Turned by finger and thumb, this part draws the two jaws of a flask clamp together. It runs on a stainless M4 stud and pushes on the outer face of the moving jaw, where the stud passes through a slot 4.6 mm wide. That jaw swings on a hinge, so its face can lean up to 28° from square to the stud, and the part must still bear on it and turn freely. Hard tightening means about 0.2 Nm and a pull of 250 N. Steam and wet hands are normal, and 300 are made each year.

The leaning face shapes this nut. A wide one would catch the jaw with its rim, so only a narrow neck touches: 7 mm across and 3 mm long. It bridges the 4.6 mm slot by 1.2 mm on each side. At 28° the neck's edge bears, and the grip's rim, 1.5 mm further out, still clears the face by about 2 mm.

The grip is 10 mm in diameter and 6 mm long. That is enough for finger and thumb, yet small enough to limit the torque that reaches the glass. Its edges are broken by 0.8 mm. Wet fingers would slip on a smooth grip before the jaws are tight: 0.2 Nm takes 20 N of friction at finger and at thumb, which at a wet friction of about 0.2 means a pinch of 100 N, more than most hands can give. So the grip has a straight knurl of 0.8 mm pitch, whose ridges key into the skin. Its grooves are 0.3 mm deep and run out in the broken edges, and it is finished to no more than 10 mm across.

I turn it from free-cutting brass, which slides well on a stainless stud without seizing, and nickel plate it against steam. When the jaw is square, 250 N on the 8.8 mm² beside the slot is 28 MPa, easy for brass. The M4 thread runs through all 9 mm, so the stud can pass out at the far end.

The part in CadQuery (millimetres):

```python
"""Jaw nut."""

import cadquery as cq

NUT_D = 10
NUT_NECK = 3
NUT_L = 9
KNURL, KNURL_DEPTH = 39, 0.3  # grooves round the grip, at 0.8 pitch

result = (
    cq.Workplane("XY", origin=(0, 0, NUT_NECK))
    .circle(NUT_D / 2)
    .extrude(NUT_L - NUT_NECK)
    .edges("%CIRCLE")
    .chamfer(0.8)
    .faces("<Z")
    .workplane()
    .circle(7 / 2)
    .extrude(NUT_NECK)
    .faces(">Z")
    .workplane()
    .hole(4)  # M4
    .polarArray(NUT_D / 2, 0, 360, KNURL)
    .polygon(4, 2 * KNURL_DEPTH)
    .cutBlind(NUT_NECK - NUT_L)  # straight knurl, running out in the broken edges
)
```
